When something touches a toy robot's springy tail, the tail leans against this contact and closes a circuit.

Datum: centre of the tail's pin at the board's outer face; x aft, y right, z up, in mm.

- The tail is 1.6 across. At rest it leans forward a little, so at z = 6.3 its centre is at x = -0.4. It bends from z = 1.8.
- Contact is wanted at z = 6.3, after about 9° of bending in any direction, and never at rest.
- The tail is lowered in from above during assembly and must not slip out sideways later.
- Mounting: soldered in a plated 0.9 hole at (-2.2, 4.3), through a 1.6 board.
- The pin's flange, 7 across and 0.6 high, is on another net. Stay clear of it.
- The contact must keep its shape when a child flicks the tail. 4,000 a year.

Contact in any direction calls for a loop round the tail, and one hole in the board calls for one leg. A single bent wire gives both. I choose 0.7 mm phosphor bronze, springy enough to keep its shape and tinned so that it solders well.

From the bending point to the loop is 6.3 - 1.8 = 4.5 mm, so 9° needs a gap of about 0.7 mm. The loop's centre line has a radius of 1.9 mm, which leaves 1.9 - 0.35 - 0.8 = 0.75 mm all round, except at the loop's mouth. It is centred on the leaning tail, not on the pin.

The leg rises past the flange with about 1 mm to spare, turns over with a 1.4 mm radius, and the arm runs straight into the loop. The loop wraps 295° and ends 0.6 mm from the arm, so the tail can't escape. But toward this mouth, on the right, the tail sinks in 0.97 mm before it touches, so contact comes at 12° there, 3° too late. Before the ring is made, the loop must be carried on to 360°, its end rising 0.8 mm to lie over the arm. Below the board 0.8 mm of leg stands out for the solder.

The model, in FreeCAD:

```python
"""Tail contact ring.

The origin is the middle of the leg's hole at the board's outer face, z up, with the arm along +x.
On the board the ring is turned 43.2° clockwise, seen from above.
TAIL_X and RING_FOOT count from the board's nose edge and middle line.
"""

import FreeCAD as App
import Part
from FreeCAD import Vector
from math import cos, radians, sin, sqrt, tan

BOARD = 1.6
LEAD_PROUD = 0.8  # clipped leads beyond a board
TAIL_X = 78.4
TAIL_FOOT = 1.6  # upright, over the pin
TAIL_LEAN = 5.5
PIN_FLANGE = (7, 0.6)
RING_WIRE = 0.7
RING_R = 1.9
RING_HEIGHT = 6.3
RING_FOOT = (76.2, 4.3)
RING_BEND = 1.4
RING_WRAP = 295
RING_CENTRE = Vector(TAIL_X - (RING_HEIGHT - PIN_FLANGE[1] - TAIL_FOOT) * tan(radians(TAIL_LEAN)), 0, 0) - Vector(*RING_FOOT, 0)
RING_ARM = sqrt(RING_CENTRE.Length**2 - RING_R**2)
RING_LEG_END = -BOARD - LEAD_PROUD


def ring_point(angle):
    a = radians(angle)
    return Vector(RING_ARM + RING_R * cos(a), -RING_R + RING_R * sin(a), RING_HEIGHT)


def ring_path():
    leg_top = Vector(0, 0, RING_HEIGHT - RING_BEND)
    bend_middle = Vector(RING_BEND * (1 - cos(radians(45))), 0, RING_HEIGHT - RING_BEND * (1 - sin(radians(45))))
    arm_start = Vector(RING_BEND, 0, RING_HEIGHT)
    arm_end = Vector(RING_ARM, 0, RING_HEIGHT)
    return Part.Wire([
        Part.LineSegment(Vector(0, 0, RING_LEG_END), leg_top).toShape(),
        Part.Arc(leg_top, bend_middle, arm_start).toShape(),
        Part.LineSegment(arm_start, arm_end).toShape(),
        Part.Arc(arm_end, ring_point(90 - RING_WRAP / 2), ring_point(90 - RING_WRAP)).toShape(),
    ])


path = ring_path()
profile = Part.Wire(Part.makeCircle(RING_WIRE / 2, Vector(0, 0, RING_LEG_END)))
ring = path.makePipeShell([profile], True, False)

result = ring
Part.show(result)
```
